Design the open carrier for a leg brace's electronics, 20 a year. Origin: middle of its underside, x toward the hip.

It sits in a channel 72.8 wide, from x -80 to 79. Two M3 screws rise 5.4 mm into it at (-24, 10) and (24, 10). Six leads of up to 1.6 come up from a 91 x 67 well below, near x 43, y -8. They end in plugs of up to 7.1 x 3.2, for sockets at the breadboard's edge.

It carries, all replaceable: breadboard 82.5 x 35.5; power strip 82.5 x 9.5; relay board 26 x 34; charger 26 x 17, which reaches 60 °C; converter 43 x 20; cell 18 x 43; stimulator 40 x 20 with two screw holes, 33.6 and 13.6 apart; transformer 11 x 13; board 14 x 15. Arrange them as you like.

A rocker switch (cut-out 19.4 x 13) and the charger's USB face the knee. The breadboard's controller has its USB plug at the hip end. The charger's USB is centred 3 above the charger's underside; the controller's is 15.55 above the breadboard's underside, and 1.3 from the breadboard's middle toward +y. Plug grips are up to 10.6 x 8.5.

The charger settles the material: PLA sags at 60 °C, so the box is PETG. It is printed on its floor with the top open, which also gives technicians free access.

At 148 x 72 x 22, with 2.5 walls and a 3 floor, it has 0.4 play each side in the channel. The screws enter brass inserts in blind bosses 8.2 high. Ribs carry breadboard and relay at 9.4, so these clear the bosses by 1.2 and wires pass beneath.

The charger stands on two ribs with 1.4 of air under it, and a post behind it takes the push of the plug. The cell lies in two saddles, and the stimulator on two posts with pilot holes.

The knee-end wall has the switch's cut-out and an 11.5 x 9.2 opening for the charging plug. At the hip end, a notch 12 wide and 1.8 deep clears the controller's plug. A 9 x 9 opening in the floor passes the leads and their plugs.

CAD program (CadQuery, mm):

```python
"""Box."""

import math
import cadquery as cq

INSERT_D = 4
INSERT_HOLE = 7
BOX_L = 148
BOX_W = 72
BOX_H = 22
BOX_WALL = 2.5
BOX_FLOOR = 3
BOX_SCREWS = [(-24, 10), (24, 10)]
DECK = 9.4  # the ribs under the breadboard and the relay, in whole layers
CABLE_SLOT = (44, -8, 9, 9)  # x, y, length, width
PITCH = 2.54
PCB = 1.6
BREAD_AT = (27.8, 14.8)
BREAD_W = 35.5
STRIP_AT, STRIP_W = (-1.5, -7.9), 9.5
RELAY_AT = (-27.2, 14)
RELAY_L = 26
RELAY_RELIEF = (9, 1.3, 12)  # width, depth and foot of a recess in which the wires turn out of the relay's terminals
USB_NOTCH = (12, 1.8)  # under a USB mini-B plug, whose grip is 10.6 x 8.5 at most
CHARGER_AT, CHARGER_L, CHARGER_W = (-57.8, 24.5, 4.4), 26, 17
BOOST_AT = (-3, -23, 6)
BOOST_W = 20
CELL_AT, CELL_D, CELL_L = (-69.5, -24, 12.5), 18, 43
SWITCH_AT, SWITCH_CUT = (-1, 13.3), (19.4, 13)
WALL_HOLE = (-23.5, 11, 3)
LOCKOUT_AT = (-51, -8, 4.6)
LOCKOUT_L = 14
STIM_AT = (39.6, -23, 7)
STIM_HOLES = [(-16.8, 6.8), (16.8, -6.8)]
TRANSFORMER_AT, TRANSFORMER = (65.7, -26.7, 6), (11, 13, 13)  # a potted EE10 core of 12 mm2, 100 and 1000 turns: 300 V microseconds at 0.25 T
BASE = (True, True, False)


def blocks(body, *rows):
    """Ribs, pads and posts of the box: (x, y, z, length, width, height), each standing on its z."""
    for x, y, z, *size in rows:
        body = body.union(cq.Workplane(origin=(x, y, z)).box(*size, centered=BASE))
    return body


def row(k):
    """Rows count outward from the middle trench, 1 to 5 toward the rear and -1 to -5 toward the front."""
    return math.copysign(abs(k) + 0.5, k) * PITCH


NANO_Y = (row(3) + row(-2)) / 2
RELAY_TERMINALS = (-5, 0, 5)

inside_l, inside_w = BOX_L - 2 * BOX_WALL, BOX_W - 2 * BOX_WALL
box = (
    cq.Workplane()
    .box(BOX_L, BOX_W, BOX_H, centered=BASE)
    .faces("<Z").edges().chamfer(0.4)
    .cut(cq.Workplane(origin=(0, 0, BOX_FLOOR)).box(inside_l, inside_w, BOX_H, centered=BASE))
)

# ribs, pads, saddles and posts that carry the electronics
box = blocks(
    box,
    *[(BREAD_AT[0] + dx, BREAD_AT[1] + 1, 1, 3, BREAD_W, DECK - 1) for dx in (-38, -20, -2, 16)],
    (BREAD_AT[0] + 38, BREAD_AT[1] + 7, 1, 3, BREAD_W - 12, DECK - 1),  # short, so that the sockets' leads pass
    *[(STRIP_AT[0] + dx, STRIP_AT[1], 1, 10, STRIP_W - 1, DECK - 1) for dx in (-30, 0, 30)],
    *[(RELAY_AT[0], RELAY_AT[1] + dy, 1, RELAY_L - 2, 3, DECK - 1) for dy in (-13, 0, 15)],
    *[(CHARGER_AT[0] + dx, CHARGER_AT[1], 1, 3, CHARGER_W - 4, CHARGER_AT[2] - 1) for dx in (-10, 10)],  # air passes under the charger
    (CHARGER_AT[0] + CHARGER_L / 2 + 1.8, CHARGER_AT[1], 1, 3, 10, CHARGER_AT[2] + PCB - 1),  # takes the push of the charging plug
    *[(BOOST_AT[0] + dx, BOOST_AT[1], 1, 6, BOOST_W - 8, BOOST_AT[2] - 1) for dx in (-13, 13)],
    *[(LOCKOUT_AT[0] - 2, LOCKOUT_AT[1] + dy, 1, LOCKOUT_L - 6, 3.5, LOCKOUT_AT[2] - 1) for dy in (-5, 5)],
    (*TRANSFORMER_AT[:2], 1, TRANSFORMER[0] - 3, TRANSFORMER[1] - 3, TRANSFORMER_AT[2] - 1),
    *[(CELL_AT[0] + dx, CELL_AT[1] - 2.5, 1, 6, 15, 6) for dx in (14, 25)],
)
box = box.cut(cq.Workplane("YZ", origin=CELL_AT).circle(CELL_D / 2 + 0.05).extrude(CELL_L))

stim = cq.Workplane(origin=STIM_AT).pushPoints(STIM_HOLES)
box = box.union(stim.circle(2.7).extrude(1 - STIM_AT[2])).cut(stim.circle(0.85).extrude(-5.8))

screws = cq.Workplane().pushPoints(BOX_SCREWS)
box = box.union(screws.circle(INSERT_D / 2 + 2.5).extrude(INSERT_HOLE + 1.2))
box = box.cut(screws.circle(INSERT_D / 2).extrude(INSERT_HOLE))

box = box.cut(
    cq.Workplane()
    .center(*CABLE_SLOT[:2])
    .rect(*CABLE_SLOT[2:])
    .extrude(BOX_FLOOR)
    .edges("|Z").fillet(2)
)

wall = cq.Workplane("YZ", origin=(-BOX_L / 2, 0, 0))
box = (
    box
    .cut(wall.moveTo(*SWITCH_AT).rect(*SWITCH_CUT).extrude(BOX_WALL))
    .cut(wall.moveTo(*WALL_HOLE[:2]).circle(WALL_HOLE[2] / 2).extrude(BOX_WALL))
    .cut(
        wall.moveTo(CHARGER_AT[1], CHARGER_AT[2] + 3)  # for a USB micro-B plug, whose grip is 10.6 x 8.5 at most
        .rect(11.5, 9.2)
        .extrude(BOX_WALL)
        .edges("|X").fillet(2)
    )
)

width, depth, foot = RELAY_RELIEF
box = box.cut(
    cq.Workplane(origin=(RELAY_AT[0] + RELAY_TERMINALS[2] / 2, inside_w / 2, foot))
    .box(width, 2 * depth, BOX_H, centered=BASE)
)
box = box.cut(
    cq.Workplane(origin=(BOX_L / 2, BREAD_AT[1] + NANO_Y, BOX_H - USB_NOTCH[1]))
    .box(3 * BOX_WALL, *USB_NOTCH, centered=BASE)
)

result = box
```
